Two identical see-through, smoked covers stand back to back on a small cross rod and form a toy race car's cockpit, 80,000 a year, where children press them on and grab the car by them. Each hangs on two 8 mm pegs, 10 to either side of the centre line, that stick 4.8 out of the rod's flat face; taking that face and the pegs' height as datum, a plate 10 wide and 1.6 thick stands, for one of the two covers, on the face between the pegs up to 5 high. The cover should sweep outward and down like a windscreen, but the top of an 8 mm stud on the centre line, 51 to 59 out and 12.8 below the pegs, must stay free. Under the end of the cover without the plate a rod lies across, 50 to 60 out, its top 12.3 below the pegs at 57 out.

The cover must be see-through and survive being grabbed, so it is polycarbonate, injection moulded with an even 1.5 mm skin.

Two lugs, 5 thick, take the pegs, with about 1 mm of wall round each hole and the same snap ring as the kit's other holes. Between them the skin is notched, 10.1 wide and 2.1 deep, to pass the plate. Polycarbonate cracks from sharp inner corners when the cover is grabbed, so the lugs' backs and inner sides meet the skin in rounds of 0.5, and the notch's two inner corners have the same. In a notch only 1.8 deep these rounds would reach 0.04 into the plate's corners; at 2.1 they begin behind the plate.

The skin is 30 wide and arches down from 5.7 above the pegs. It narrows from 40 out to 16 wide at its end, 57 out. There its underside lies about 12.2 below the pegs, 0.6 above the stud but only 0.1 above the rod under the other cover; a longer cover on the same curve would touch them. A slight warp uses up that 0.1, and the cover then rests on the rod, which does no harm.

A centre band and four oval pads are raised by 0.3 as decoration. The mould parts along the skin, so the outer face has no parting line across it, and a side core forms the lugs' holes.

The model, in CadQuery:

```python
"""Canopy."""

import math
import cadquery as cq

PITCH = 10
HALF = PITCH / 2
HOLE = 8
MOUTH = HOLE + 0.04  # holes narrow from their mouths by the draft, and pegs and studs with them; the moulds are trimmed to hold all three to 0.01, as a kit needs
RING = 0.04
RING_AT = 2.5
RING_RAMP = 0.5
LEAD = 0.3  # lead-in chamfers
DRAFT = 0.55
HOLE_DRAFT = 1
WALL = 1.5
PLATE = 1.6  # thickness of the plate between the pegs
CANOPY_L = 57
CANOPY_ARCH = [(-1, 5.7), (11, 5.3), (23, 3.3), (41, -2.9), (59, -11.6)]
CANOPY_PLAN = [(15, 0), (15, 40), (8, CANOPY_L)]
CANOPY_BAND = [(5, 2), (5, 9), (8, 13), (8, 31), (4.5, 37), (4.5, CANOPY_L)]
CANOPY_PADS = [(11.5, 3, 5.5, 6), (13.5, 37, 5.5, 6.5)]  # x, y, half width, half length
RELIEF = 0.3
CLEAR_LUG = 5.05  # radius of the lugs
ROUND = 0.5  # of the inner corners, from which polycarbonate would crack
SIDES = (1, -1)


def sin(angle):
    return math.sin(math.radians(angle))


def cos(angle):
    return math.cos(math.radians(angle))


def bearing(a, b):
    return math.degrees(math.atan2(b[1] - a[1], b[0] - a[0]))


def hole_r(depth):
    return MOUTH / 2 - depth * sin(HOLE_DRAFT)


def end_hole(depth):
    """A hole along y, from its mouth at y = 0, with the ring in its wall."""
    start, end = RING_AT - RING_RAMP, RING_AT + RING_RAMP
    profile = [
        (0, -0.1),
        (MOUTH / 2 + LEAD + 0.1, -0.1),
        (hole_r(LEAD), LEAD),
        (hole_r(start), start),
        (hole_r(RING_AT) - RING, RING_AT),
        (hole_r(end), end),
        (hole_r(depth), depth),
        (0, depth),
    ]
    return cq.Workplane("XY").polyline(profile).close().revolve(360, (0, 0, 0), (0, 1, 0))


def arcs(sketch, points):
    """Draws arcs on from the first of the points, where the sketch has come to."""
    for k in range(1, len(points) - 1, 2):
        sketch = sketch.threePointArc(points[k], points[k + 1])
    return sketch


def lug_body(height, r):
    """A lug 5 thick, from y = 0, for a hole along y; it hangs from a panel at that height."""
    flare = r + height * sin(DRAFT)
    lean = (height + HALF) * sin(DRAFT)
    side = (
        cq.Workplane("YZ", origin=(-PITCH, 0, 0))
        .polyline([(lean, -HALF), (HALF - lean, -HALF), (HALF, height), (0, height)])
        .close()
        .extrude(2 * PITCH)
    )
    return (
        cq.Workplane("XZ")
        .moveTo(-r, 0)
        .threePointArc((0, -r), (r, 0))
        .lineTo(flare, height)
        .lineTo(-flare, height)
        .close()
        .extrude(-HALF)
        .intersect(side)
    )


def beside(arch, depth):
    """An arch's points, moved inward by depth."""
    moved = []
    for k, (y, z) in enumerate(arch):
        slope = bearing(arch[max(k - 1, 0)], arch[min(k + 1, len(arch) - 1)])
        moved.append((y + depth * sin(slope), z - depth * cos(slope)))
    return moved


def arched_skin(arch, outer=0, inner=WALL):
    a, b = beside(arch, outer), beside(arch, inner)
    skin = arcs(cq.Workplane("YZ", origin=(-3 * PITCH, 0, 0)).moveTo(*a[0]), a)
    skin = arcs(skin.lineTo(*b[-1]), b[::-1])
    return skin.close().extrude(6 * PITCH)


def under_arch(arch):
    """All that lies under the middle of an arched panel's skin."""
    line = beside(arch, WALL / 2)
    front, back = line[0][0] - 30, line[-1][0] + 30
    under = cq.Workplane("YZ", origin=(-6 * PITCH, 0, 0)).moveTo(*line[0])
    return (
        arcs(under, [*line[:-1], arch[-1]])
        .lineTo(back, arch[-1][1])
        .lineTo(back, -60)
        .lineTo(front, -60)
        .lineTo(front, line[0][1])
        .close()
        .extrude(12 * PITCH)
    )


def both_sides(half):
    return [*half, *[(-x, y) for x, y in half[::-1]]]


def relief(arch, band, pads):
    """The raised centre band and the four pads on a panel."""
    base = cq.Workplane("XY", origin=(0, 0, -3 * PITCH))
    raised = base.polyline(both_sides(band)).close().extrude(6 * PITCH)
    for x, y, across, along in pads:
        places = base.pushPoints([(x, y), (-x, y)])
        gap = places.ellipse(across + 0.8, along + 0.8).extrude(6 * PITCH, combine=False)
        raised = raised.cut(gap)
        places = cq.Workplane("XY", origin=(0, 0, -3 * PITCH)).pushPoints([(x, y), (-x, y)])
        raised = raised.union(places.ellipse(across, along).extrude(6 * PITCH))
        base = cq.Workplane("XY", origin=(0, 0, -3 * PITCH))
    return raised.intersect(arched_skin(arch, -RELIEF, WALL / 3))


def lug_rounds(under):
    """Rounds the lugs' backs and inner sides into the skin, whose underside is at that height. They sink a little into both, so that no face merely touches another."""
    side, back = PITCH - CLEAR_LUG - 0.02, HALF - 0.04
    # the room between the lugs, where the skin is highest
    between = (
        cq.Workplane("XY")
        .box(2 * side, 2 * PITCH, PITCH)
        .edges("|Y")
        .fillet(ROUND)
        .translate((0, 0, under + 0.06 - HALF))
    )
    # the room behind them
    behind = (
        cq.Workplane("XY")
        .box(6 * PITCH, PITCH, PITCH)
        .edges("|X")
        .fillet(ROUND)
        .translate((0, back + HALF, under - HALF))
    )
    return (
        cq.Workplane("XY")
        .box(4 * PITCH, HALF + 1, WALL)
        .translate((0, HALF - 1, under))
        .cut(between)
        .cut(behind)
    )


lug = lug_body(HALF + 1, CLEAR_LUG)
plan = (
    cq.Workplane("XY", origin=(0, 0, -3 * PITCH))
    .polyline(both_sides([(HALF + 0.05, PLATE + ROUND), (HALF + 0.05, 0), *CANOPY_PLAN]))
    .close()
    .extrude(6 * PITCH)
    .edges("|Z")
    .filter(lambda e: abs(e.Center().y - PLATE - ROUND) < 0.01)
    .fillet(ROUND)  # the notch's inner corners, behind the plate
)

panel = (
    lug.translate((PITCH, 0, 0))
    .union(lug.translate((-PITCH, 0, 0)))
    .intersect(under_arch(CANOPY_ARCH))
    .union(arched_skin(CANOPY_ARCH))
    .union(lug_rounds(CANOPY_ARCH[0][1] - WALL))
    .union(relief(CANOPY_ARCH, CANOPY_BAND, CANOPY_PADS))
    .intersect(plan)
)
for side in SIDES:
    panel = panel.cut(end_hole(HALF + 0.1).translate((side * PITCH, 0, 0)))

result = panel
```
